- Holds water-based disinfectant in a mobile robot: at least 9 litres, and up to 11 kg when brim-full and shaken by door sills. 1,000 a year.
- Datum: the robot's axis at floor level; y points back.
- Stands on tray ribs from height 248.5. The tray's wall stands round it at an inner radius of 137, up to height 280, with a bay 53 wide at the back for the drain. Four posts have their inner faces at radius 141, with pads 8 thick; a steel plate lies above at 474.2, also with 8 mm pads.
- Filling hose, bore about 38, comes down to height 480 at (0, 98), and ends just above a 42 hole in the plate.
- Return hose, bore 20, comes down to 480 at (26, 0), and ends just above a 28 hole.
- Drain hose, bore 20, leads back from y = 141 to 163 at height 260.
- A suction tube at (−30, −80) and a level switch at (−72, 42) enter from above in grommets for holes of 20 and 30.
- No joint may lie in the wall below the liquid.

A closed vessel with necks on top and at the back and no seam points to rotational moulding. Its simple two-part mould suits 1,000 a year better than a blow mould, and HDPE stands up to the disinfectant.

The body is round, 135.5 in radius at most, with a 4 mm wall, and holds about 11 litres brim-full. Its top is at 468.2, so pads 8 thick are squeezed into 6 mm there and hold it down. The sides lean in by 4 mm over their height, to leave the mould.

The floor is crowned by 5 mm and falls to the rim, where the drain spout starts. Spout, filling neck and return neck are moulded on as hose spigots; the mould parts through the spout's axis. Their ends come out closed and are drilled open, as are the two grommet holes in the top. A shallow groove rings the top.

The spout's root has an outside radius of 3 mm. It lies below the liquid, and over a sharp edge of the mould the wall would come out thin and could crack there. The hose starts 5.5 mm from the wall, and so 2.5 mm clear of the radius.

CAD program (CadQuery, mm):

```python
"""Tank."""

import math
import cadquery as cq

DECK_TOP = 186
WAIST_Z = 482
CONE_WALL = 3.8
DRAIN_Z = 260
FILLER_D = 38
DECK_T = 6
PILLAR_H, PLATE_T = 50, 4
TANK_DECK_Z = DECK_TOP + PILLAR_H
TANK_DECK_TOP = TANK_DECK_Z + DECK_T
WAIST_PLATE_TOP = WAIST_Z - CONE_WALL
WAIST_PLATE_Z = WAIST_PLATE_TOP - PLATE_T
THIN = 2.5  # floor of the tray under the tank
DRIP_RIB_H = 4
TANK_Z, TANK_TOP, TANK_WALL, TANK_CROWN = TANK_DECK_TOP + THIN + DRIP_RIB_H, WAIST_PLATE_Z - 6, 4, 5  # the floor falls to the rim, and so to the spout
TANK = [(0, TANK_Z + TANK_CROWN), (20, TANK_Z + TANK_CROWN, 20), (105, TANK_Z, 20), (135, TANK_Z, 8), (135.5, DRAIN_Z, 50),  # no crease here, so that the rounding of the spout's root runs across
        (131.5, TANK_TOP, 14), (62, TANK_TOP, 10), (52, TANK_TOP - 4, 10), (42, TANK_TOP, 10), (0, TANK_TOP)]
TANK_NECK_Y = 98
TANK_NECK_TOP = 505
GROMMET_D = 20
FLOAT_D = 30
SPOUT_D = 20.4
SPOUT_BORE = 12
SPOUT_END = 163
DIP_AT = (-30, -80)
FLOAT_AT = (-72, 42)
BOWL_X = 26


def outline(corners):
    """A sketch through corners (x, y) or (x, y, blend radius)."""
    points = [c[:2] for c in corners]
    sketch = cq.Sketch().polygon([*points, points[0]])
    for x, y, *blend in corners:
        if blend and blend[0] > 0:
            sketch = sketch.reset().vertices(cq.selectors.NearestToPointSelector((x, y, 0))).fillet(blend[0])
    return sketch.reset()


def inset(corners, depth, least=0.5):
    """The same run of corners, moved to its left by depth."""
    ways = [(cq.Vector(*b[:2]) - cq.Vector(*a[:2])).normalized() for a, b in zip(corners, corners[1:])]
    moved = []
    for corner, a, b in zip(corners, [ways[0], *ways], [*ways, ways[-1]]):
        spot = cq.Vector(*corner[:2]) + cq.Vector(-a.y - b.y, a.x + b.x) * (depth / (1 + a.dot(b)))
        blend = max(corner[2] - math.copysign(1, a.cross(b).z) * depth, least) if len(corner) > 2 else 0
        moved.append((spot.x, spot.y, blend))
    return moved


def turned(corners):
    return cq.Workplane("XZ").placeSketch(outline(corners)).revolve(360, (0, 0), (0, 1))


SPOUT = cq.Plane(origin=(0, SPOUT_END, DRAIN_Z), xDir=(-1, 0, 0), normal=(0, 1, 0))
TANK_HOLES = [((0, TANK_NECK_Y, TANK_NECK_TOP), (0, 0, -1), 25), ((BOWL_X, 0, TANK_NECK_TOP), (0, 0, -1), SPOUT_BORE), ((0, SPOUT_END, DRAIN_Z), (0, -1, 0), SPOUT_BORE),
              ((*DIP_AT, TANK_TOP), (0, 0, -1), GROMMET_D), ((*FLOAT_AT, TANK_TOP), (0, 0, -1), FLOAT_D)]


def tank_neck(d, depth):
    """A spigot for a hose, with its closed end at the origin."""
    return turned([(0, -45), (d / 2 + 0.4 - depth, -45), (d / 2 - 0.1 - depth, -depth, 5 - depth), (0, -depth)])


def tank_body(depth):
    """Filler neck, return neck and drain spout are moulded on: nothing is pushed through the wall below the liquid."""
    body = turned(inset(TANK, depth))
    for place, d in (
        (cq.Location((0, TANK_NECK_Y, TANK_NECK_TOP)), FILLER_D),
        (cq.Location((BOWL_X, 0, TANK_NECK_TOP)), SPOUT_D),
        (cq.Location(SPOUT), SPOUT_D),
    ):
        body = body.union(cq.Workplane(obj=tank_neck(d, depth).val().moved(place)))
    body = body.edges("%BSPLINE").fillet(3 + depth)  # the spout's root; all other edges are still lines and circles
    return (
        body.edges("%CIRCLE")
        .filter(lambda e: e.IsClosed() and abs(e.Center().z - TANK_TOP + depth) < 0.01 and 8 - depth < e.radius() < FILLER_D / 2 + 1)
        .fillet(1 + depth)
    )


tank = tank_body(0).cut(tank_body(TANK_WALL))
for spot, along, d in TANK_HOLES:
    bore = (
        cq.Workplane(cq.Plane(origin=spot, xDir=(1, 0, 0), normal=along))
        .workplane(offset=-2)
        .circle(d / 2)
        .extrude(TANK_WALL + 5)
    )
    tank = tank.cut(bore)

result = tank
```
